This is the hollow motor shaft inside a robot joint. It links a frameless motor, a brake and a reducer's wave generator, at up to 2400 rpm and 0.6 N·m. A 12 mm cable tube runs through it at a different speed and must not touch. We build 150 a year.

Positions are from the front face of the front bearing, positive to the rear:
- Two 20 x 27 x 4 bearings, tight on the shaft, at 0 to 4 and 14.8 to 18.8 mm.
- Rotor core, 22 mm bore, bonded on, 4.4 to 14.4 mm.
- Wave generator, 20 mm bore with a flat 9.2 mm from the axis, -6 to 0 mm. It must be held both ways.
- Brake hub, 17 mm bore with a flat 8 mm from the axis, 19 to 31.4 mm.
- Encoder ring, 15.6 mm bore, bonded on behind the brake hub.
- A 12 x 16 x 3 lip seal against the cable tube, at the front end.

Screw heads in front end at -9.5 mm.

Everything slides on from one end or the other, so the diameters fall away from a collar in the middle. The collar is 22 mm across and 10.8 mm long. It carries the rotor, and its ends are the shoulders for both bearings.

I turn the shaft from 303 stainless in a collet and mill the flats. They carry the torque without keys, for which the thin walls have no depth.

The bore is 13 mm, which leaves 0.5 mm all round the cable tube. At the front it opens to 16 mm for the seal. The wall there is 1.2 mm under the generator's flat and 1.5 mm under the circlip groove, enough for 0.6 N·m.

That circlip holds the wave generator against the front bearing's inner ring, so it can move neither way. The front end stops 1 mm short of the screw heads. At the rear, steps to 17 and 15.6 mm give the brake hub and the encoder ring their own seats.

CAD program (FreeCAD, mm):

```python
"""Rotor shaft. z runs to the rear; the front face of the front bearing is at z = 27."""

import math
import FreeCAD as App
import Part
from FreeCAD import Vector

TIGHT = 0.005  # a side, on the seats of ball bearings (k5)
CIRCLIPS = {15: (14.3, 1), 17: (16.2, 1), 20: (19, 1.2)}


def chamfered(profile):
    """A section's corners (r, z); a third number is that corner's chamfer."""
    out = []
    for k, p in enumerate(profile):
        if len(p) == 2:
            out.append(p)
            continue
        for q in (profile[k - 1], profile[(k + 1) % len(profile)]):
            share = p[2] / math.dist(p[:2], q[:2])
            out.append(tuple(round(p[i] + share * (q[i] - p[i]), 4) for i in (0, 1)))
    return out


def revolved(profile):
    points = [Vector(r, 0, z) for r, z in chamfered(profile)]
    face = Part.Face(Part.makePolygon(points + points[:1]))
    return face.revolve(Vector(0, 0, 0), Vector(0, 0, 1), 360)


def block(x0, x1, y0, y1, z0, z1):
    return Part.makeBox(x1 - x0, y1 - y0, z1 - z0, Vector(x0, y0, z0))


def circlip_groove(d, z, way):
    """It starts at the face that the clip holds, and is a tenth wider than the clip."""
    groove, thick = CIRCLIPS[d]
    return groove / 2, *sorted((z, z + way * (thick + 0.1)))


def cut_groove(shape, r, z0, z1):
    return shape.cut(revolved([(r, z0), (r + 2, z0), (r + 2, z1), (r, z1)]))


ROTOR_BEARINGS = (27, 41.8)
ROTOR_WIDE = 4
SHAFT_R = 10 + TIGHT
SHAFT_Z, SHAFT_BORE, SHAFT_SEAL = (18.5, 61.2), 6.5, (8, 3)
GENERATOR_Z, GENERATOR_R, GENERATOR_FLAT = 21, 9.99, 9.2
BRAKE_SEAT_Z, BRAKE_SEAT_R, BRAKE_FLAT, RING_SEAT_Z, RING_SEAT_R = 46, 8.5, 8, 58.4, 7.8
ROTOR_SHAFT = [(SHAFT_SEAL[0], SHAFT_Z[0], 0.3), (GENERATOR_R, SHAFT_Z[0], 0.3), (GENERATOR_R, ROTOR_BEARINGS[0]), (SHAFT_R, ROTOR_BEARINGS[0] + 0.3), (SHAFT_R, ROTOR_BEARINGS[0] + ROTOR_WIDE),
               (11, ROTOR_BEARINGS[0] + ROTOR_WIDE, 0.2), (11, ROTOR_BEARINGS[1], 0.2), (SHAFT_R, ROTOR_BEARINGS[1]), (SHAFT_R, BRAKE_SEAT_Z, 0.3), (BRAKE_SEAT_R, BRAKE_SEAT_Z), (BRAKE_SEAT_R, RING_SEAT_Z, 0.2),
               (RING_SEAT_R, RING_SEAT_Z), (RING_SEAT_R, SHAFT_Z[1], 0.3), (SHAFT_BORE, SHAFT_Z[1], 0.3), (SHAFT_BORE, SHAFT_Z[0] + SHAFT_SEAL[1]), (SHAFT_SEAL[0], SHAFT_Z[0] + SHAFT_SEAL[1])]
GENERATOR_GROOVE = circlip_groove(20, GENERATOR_Z, -1)

shaft = revolved(ROTOR_SHAFT)
shaft = cut_groove(shaft, *GENERATOR_GROOVE)
shaft = shaft.cut(block(GENERATOR_FLAT, 11, -5, 5, SHAFT_Z[0], ROTOR_BEARINGS[0]))
shaft = shaft.cut(block(BRAKE_FLAT, 11, -5, 5, BRAKE_SEAT_Z, SHAFT_Z[1]))

result = shaft.removeSplitter()
Part.show(result)
```
